- Keeps water and slurry that the blades throw upward off the feed chain and a line laser, on a carriage that runs along a frame.
- Mounting: the front face of a bracket on the carriage, with two M4 screws 80 mm apart on a level line. The bracket ends 16 mm above them.
- Datum: the midpoint between the screws. The chain runs 87 mm to its left.
- Behind: the laser passes 12 mm behind the bracket's front face.
- In front: up to 30 mm is free before the blade hood.
- Spray, grit and knocks from hands; no working load.
- Make 300 a year.

Only spray has to be stopped, so 1 mm DC01 sheet is enough, painted against the wet.

The guard is 206 mm wide and set off to the left, so that it reaches 108 mm that way and covers the chain at 87 mm. It rises 223 mm above its screws. Everything stays in front of the bracket's face, so the laser passes behind with its full 12 mm.

The lower strip lies flat on the bracket, with two 4.5 mm holes 10 mm from its edge. Above it the sheet steps 24 mm forward, runs straight and slopes back at the top, which stays inside the 30 mm allowed. All three bends are parallel, so the blank is a rectangle that one press brake can fold without special tools. Its four corners are rounded to a radius of 5 mm, because square ones in 1 mm sheet can cut a hand that knocks against them. For the same reason all edges are deburred before painting.

The model, in build123d:

```python
"""Splash guard. The datum, midway between the screws on the bracket's front face, lies at (30, -146, 722); x runs to the right, y to the back and z up."""

from build123d import *

SHEET = 2
CLEAR = {4: 4.5, 5: 5.5, 6: 6.6, 8: 9}  # clearance holes
GUARD_ARM_Y = -144
GUARD_ARM_BOLTS = (-10, 70)
GUARD_X, GUARD_Z, GUARD_RISE, GUARD_T = (-78, 128), (712, 736, 761, 898, 945), 24, 1
GUARD_CORNER = 5  # hands knock against the sheet; all its edges are deburred too


def rod(d, start, way, length):
    return Solid.make_cylinder(d / 2, length, Plane(start, z_dir=way))


def drill(d, points, way, depth):
    """Holes from each point along a direction."""
    add([rod(d, p, way, depth) for p in points], mode=Mode.SUBTRACT)


def folded(plane, corners, t, span, radius=None):
    """Bent sheet whose middle runs through the corners, drawn on a plane and extruded over the span."""
    with BuildPart() as part:
        with BuildSketch(plane.offset(span[0])):
            with BuildLine():
                FilletPolyline(corners, radius=(radius or t) + t / 2)
            trace(line_width=t)
        extrude(amount=span[1] - span[0], dir=plane.z_dir)
    return part.part


low = GUARD_ARM_Y - SHEET - GUARD_T / 2
with BuildPart() as guard:
    add(folded(Plane.YZ, list(zip((low, low, low - GUARD_RISE, low - GUARD_RISE, low), GUARD_Z)), GUARD_T, GUARD_X))
    fillet([e for e in guard.edges().filter_by(GeomType.LINE) if e.length < 2 * GUARD_T], GUARD_CORNER)  # the only edges this short are the blank's corners
    drill(CLEAR[4], [(x, GUARD_ARM_Y - SHEET, GUARD_Z[0] + 10) for x in GUARD_ARM_BOLTS], (0, -1, 0), GUARD_T)

result = guard.part
```
